Free-rolling wheel for a light toy car that is pushed by air, so weight and drag matter. Distances run outward from the car's centre plane.

- Axle: plain 2 mm steel rod, ending at 35 mm, centre 15 mm above the floor. The wheel must stay on it without glue; pupils push it on.
- Bracket: outer face at 28.8 mm, reaching up to 7.5 mm from the axle's centre. The wheel's hub runs against it. Each axle, with a wheel at both ends, needs 1 mm of total end play.
- Deck edge at 27.5 mm, beside the tyre; they must never touch.
- Nothing beyond 42 mm.
- Loads: 15 N sideways at the centre, 31 N upward at the tread.
- It should look like a car wheel.
- 80,000 a year, used on smooth indoor floors.

At 80,000 a year this is a moulding, and black PP is light, tough and slides well on steel. The axle height fixes the diameter at 30 mm.

I make the wheel 9 mm wide, from 29 to 38 mm, with a hollow back and a 1.2 mm face. Six spokes, each with a 0.8 mm rib behind it, carry the load to a 4.4 mm hub. The ribs run out to a radius of 13.5 mm, about 0.1 mm into the tyre's inner wall. If they ended at 13.3 mm, the rear 1.3 mm of each rib's height would stop about 0.1 mm short of that wall, and mould steel that thin would break. When the axle slides over, the bracket has room in the hollow. The hub ends 0.5 mm from it with the axle centred, which gives the 1 mm of play, and the tyre still clears the deck by 1 mm.

The bore is 1.98 mm and centres the rod. Three crush ribs narrow it to 1.8 mm, so that it should grip despite the moulding's scatter; that needs a pull test. It ends in a stop after 5.7 mm, so both wheels seat at the right distance.

The tread has five rows that step down by 0.25 mm from a parting line 3 mm from the back. Its grooves are 0.2 mm deep, so the staggered pattern leaves a two-plate mould without slides.

The model, in CadQuery:

```python
"""Wheel. z runs outward along the axle from the back of the tyre, which is 29 mm from the car's centre plane."""

import math
import cadquery as cq

WIDTH = 76
WHEEL_D = 30
SOCKET_D = 5.6  # outside of the nut driver that tightens the bracket's nuts
BRACKET_X = 25
BRACKET_T = 0.7
EAR_INSIDE = SOCKET_D / 2 + 0.3  # from the bracket's screw holes, at BRACKET_X, to the inner face of the leg that carries the axle; the nut driver passes it by 0.3
BRACKET_OUT = EAR_INSIDE + BRACKET_T
AXLE_D = 2
AXLE_L = 70
HUB_FIT = 0.02  # the bore is this much under the axle, and centres it
HUB_GRIP = 0.2  # its crush ribs are this much under, twice the scatter of a moulding, and hold the axle
HUB_RIBS = 3
HUB_RIB_D = 0.5
HUB_CORE_D = (1.3, 1.1)  # cores a hub beyond the end of its rod
LEAD_IN = 0.3
DRAFT = 1
ROOT_R = 0.4  # inside corners
WHEEL_W = 9
WHEEL_WALL = 1.2
WHEEL_INSIDE_R = 13.6
WHEEL_DRAFT = 2
TREAD_GROOVES = 72
TREAD_GROOVE_W = 0.5
TREAD_GROOVE_DEPTH = 0.2
TREAD_ROW_W = 1.5
TREAD_STEP = 0.25  # rows step down from the parting line, so the staggered tread leaves a straight-pull mould
TREAD_ROWS = (1, 0, 0, 1, 2)  # steps below the full diameter, from the back
TREAD_W = TREAD_ROW_W * len(TREAD_ROWS)
WHEEL_PARTING = 2 * TREAD_ROW_W
SHOULDER_R = 14.2
SIDEWALL_R = 12.4
RIM_R = 11.8
RIM_GROOVE = 0.4
SIDEWALL_CROWN_R = 5
SPOKES = 6
SPOKE_W = 2.7
SPOKE_WINDOW_R = (5, 9.8)
SPOKE_FILLET = 0.7
PIT_D = 1
PIT_CIRCLE_R = 3.7
CAP_RING_D = (3.2, 4.2)
FACE_MARK_DEPTH = 0.4
RIB_T = 0.8
RIB_H = 2.5
RIB_END_R = 13.5  # inside the tyre's wall, as a slot between them would be too thin for mould steel
HUB_D = 4.4
END_PLAY = 1  # each axle
WHEEL_BACK_X = WIDTH / 2 - WHEEL_W
HUB_END = BRACKET_X + BRACKET_OUT + END_PLAY / 2 - WHEEL_BACK_X
AXLE_STOP = AXLE_L / 2 - WHEEL_BACK_X


def tan(degrees):
    return math.tan(math.radians(degrees))


def about_axle(degrees):
    return cq.Location((0, 0, 0), (0, 0, 1), degrees)


def hub_bore(rod, mouth, floor):
    """The bore that grips a rod of that diameter, along z: round crush ribs and a lead-in."""
    radius = (rod - HUB_FIT) / 2
    ribs = (
        cq.Workplane("XY", origin=(0, 0, mouth))
        .polarArray((rod - HUB_GRIP + HUB_RIB_D) / 2, 90, 360, HUB_RIBS)
        .circle(HUB_RIB_D / 2)
        .extrude(floor - mouth)
    )
    lead_in = cq.Solid.makeCone(radius + LEAD_IN, radius - LEAD_IN, 2 * LEAD_IN, cq.Vector(0, 0, mouth))
    return (
        cq.Workplane("XY", origin=(0, 0, mouth))
        .circle(radius)
        .extrude(floor - mouth)
        .cut(ribs)
        .union(lead_in)
    )


def groove_section():
    """The vee of a groove, pointing to -x, with the tyre's surface at x = 0."""
    return [(-TREAD_GROOVE_DEPTH, 0), (TREAD_GROOVE_DEPTH, -TREAD_GROOVE_W), (TREAD_GROOVE_DEPTH, TREAD_GROOVE_W)]


def tread_rows():
    """Each row of the tread as (radius, z) at its back and its front edge; it is drafted away from the parting line."""
    rows = []
    for row, steps in enumerate(TREAD_ROWS):
        radius, back, front = WHEEL_D / 2 - steps * TREAD_STEP, row * TREAD_ROW_W, (row + 1) * TREAD_ROW_W
        drafted = radius - TREAD_ROW_W * tan(DRAFT)
        rows.append(((drafted, back), (radius, front)) if back < WHEEL_PARTING else ((radius, back), (drafted, front)))
    return rows


under_face = WHEEL_W - WHEEL_WALL
groove_floor = WHEEL_W - RIM_GROOVE
hub_r = HUB_D / 2 - (under_face - HUB_END) * tan(DRAFT)
knee = (WHEEL_INSIDE_R - (under_face - WHEEL_WALL) * tan(WHEEL_DRAFT), under_face - WHEEL_WALL)
hub_root, rim_root = (HUB_D / 2, under_face), (RIM_R - RIM_GROOVE, under_face)
rows = tread_rows()

# the sidewall's arc, as (radius, z)
shoulder, sidewall_end = (SHOULDER_R, TREAD_W), (SIDEWALL_R, WHEEL_W - RIM_GROOVE / 2)
chord = math.dist(shoulder, sidewall_end)
way = ((sidewall_end[0] - shoulder[0]) / chord, (sidewall_end[1] - shoulder[1]) / chord)
outward = (way[1], -way[0])
sagitta = SIDEWALL_CROWN_R - math.sqrt(SIDEWALL_CROWN_R**2 - (chord / 2) ** 2)
middle = tuple((a + b) / 2 + sagitta * n for a, b, n in zip(shoulder, sidewall_end, outward))

# face, sidewall, tread, hollow back and hub
wheel = (
    cq.Workplane("XZ")
    .moveTo(*shoulder)
    .threePointArc(middle, sidewall_end)
    .polyline(
        [
            (SIDEWALL_R, groove_floor), (RIM_R, groove_floor), (RIM_R, WHEEL_W), (0, WHEEL_W),
            (0, HUB_END), (hub_r, HUB_END), hub_root, rim_root, knee, (WHEEL_INSIDE_R, 0),
            *dict.fromkeys(corner for row in rows for corner in row),
        ],
        includeCurrent=True,
    )
    .close()
    .revolve(360, (0, 0, 0), (0, 1, 0))
    .edges("%CIRCLE")
    .filter(lambda e: knee[1] - 0.1 < e.Center().z < under_face + 0.1 and e.radius() < WHEEL_INSIDE_R)
    .fillet(ROOT_R)
)

# a rib behind each spoke
root, tip = RIB_T / 2, RIB_T / 2 - RIB_H * tan(DRAFT)
flange, sunk = root + 1.5 * ROOT_R, under_face + ROOT_R / 8  # its root blends into the spoke
half = [(tip, under_face - RIB_H), (root, sunk), (flange, sunk), (flange, sunk + ROOT_R / 8)]
rib = (
    cq.Workplane("YZ", origin=(hub_r - LEAD_IN, 0, 0))
    .polyline(half + [(-y, z) for y, z in reversed(half)])
    .close()
    .extrude(RIB_END_R - (hub_r - LEAD_IN))
    .edges("|X")
    .filter(lambda e: abs(e.Center().y) < root + 0.1 and e.Center().z > under_face)
    .fillet(ROOT_R)
)
for spoke in range(SPOKES):
    wheel = wheel.union(rib.val().moved(about_axle(spoke * 360 / SPOKES)))

# the bore ends at a stop for the axle, and the hub is cored beyond it
wheel = wheel.cut(hub_bore(AXLE_D, HUB_END, AXLE_STOP)).cut(
    cq.Solid.makeCone(HUB_CORE_D[0] / 2, HUB_CORE_D[1] / 2, under_face - AXLE_STOP, cq.Vector(0, 0, AXLE_STOP))
)

# windows between the spokes
face = cq.Workplane("XY", origin=(0, 0, WHEEL_W))
windows = face.circle(SPOKE_WINDOW_R[1]).circle(SPOKE_WINDOW_R[0]).extrude(-WHEEL_WALL)
bar = cq.Workplane("XY", origin=(0, 0, WHEEL_W)).rect(WHEEL_D, SPOKE_W).extrude(-WHEEL_WALL)
for spoke in range(SPOKES // 2):
    windows = windows.cut(bar.val().moved(about_axle(spoke * 360 / SPOKES)))
wheel = wheel.cut(windows.edges("|Z").fillet(SPOKE_FILLET))

# mock bolt holes and the ring round the hub cap
ring = (
    cq.Workplane("XY", origin=(0, 0, WHEEL_W))
    .circle(CAP_RING_D[1] / 2)
    .circle(CAP_RING_D[0] / 2)
    .extrude(-FACE_MARK_DEPTH)
)
pits = (
    cq.Workplane("XY", origin=(0, 0, WHEEL_W))
    .polarArray(PIT_CIRCLE_R, 180 / SPOKES, 360, SPOKES)
    .circle(PIT_D / 2)
    .extrude(-FACE_MARK_DEPTH)
)
wheel = wheel.cut(ring).cut(pits)

# one sipe in the shoulder, and one groove across each row, staggered by half a block; then all round
grooves = (
    cq.Workplane(
        cq.Plane(origin=(middle[0], 0, middle[1]), xDir=(outward[0], 0, outward[1]), normal=(way[0], 0, way[1]))
    )
    .polyline(groove_section())
    .close()
    .extrude(WHEEL_WALL, both=True)
)
for row, edges in enumerate(rows):
    turn = (row % 2 + 0.5) * 180 / TREAD_GROOVES
    high, low = (cq.Vector(r, 0, z) for r, z in sorted(edges, reverse=True))
    vee = cq.Wire.makePolygon([high + cq.Vector(x, y, 0) for x, y in groove_section()], close=True)
    groove = cq.Solid.extrudeLinear(vee, [], (low - high).normalized() * (TREAD_ROW_W + TREAD_STEP / 5))
    grooves = grooves.union(groove.moved(about_axle(turn)))

tread = cq.Workplane("XY").newObject(
    [
        groove.moved(about_axle(i * 360 / TREAD_GROOVES))
        for i in range(TREAD_GROOVES)
        for groove in grooves.solids().vals()
    ]
)
wheel = wheel.cut(tread)

result = wheel
```
